In a battery toy that children wire without solder, a bare wire end goes through a hole in a metal tab and is wrapped round it. This part then holds the wire against the metal.

- The tab hangs free for 2.8 mm. It is 1.8 mm wide and 0.2 or 0.3 mm thick, with a 0.8 mm hole 0.9 mm from its tip.
- The wire is 1 mm over its insulation.
- On one side, fixed metal stands 1.6 mm from the tab's centreline.
- It goes on from the tip, by a child's fingers, and comes off again for repair.
- It carries no load but the wire's own spring, at 3 V and up to 1.4 A.
- Two in each toy: 100,000 a year.

Something elastic has to close round a flat tab and a wrapped wire whose shape differs each time. Silicone tube does that, and cutting it to length needs no mould.

The bore is 1.7 mm, a little under the tab's 1.8 mm width, so the tube goes just oval on it. The tab alone doesn't fill the tube: the bore is 5.3 mm round, the tab 4.0 or 4.2 mm. A full turn of bare wire round both edges adds 2π times the wire's thickness, so from 0.22 mm up it stretches the tube, which then presses the wire on those two edges, where the tube bends; across the flat faces a taut tube hardly presses. The outside is 2.8 mm, which gives a wall of 0.55 mm and leaves 0.2 mm to the metal beside it before tab and wire stretch it. From the tab's edge to that metal it is 0.7 mm, and wire of 0.22 mm with the wall over it takes 0.77 mm, so from there up the soft tube is squeezed a little on that side.

At 2 mm long it covers the hole, where the wire is wrapped, and still leaves 0.8 mm of the tab free at the root for the wire's last turn. Both ends are cut square, so it can go on either way round.

CAD program (CadQuery, mm):

```python
"""Short sleeve."""

import cadquery as cq

SLEEVE_D = 2.8
SLEEVE_BORE = 1.7
SLEEVE_SHORT = 2

length = SLEEVE_SHORT

result = (
    cq.Workplane("XY")
    .circle(SLEEVE_D / 2)
    .circle(SLEEVE_BORE / 2)
    .extrude(length)
)
```
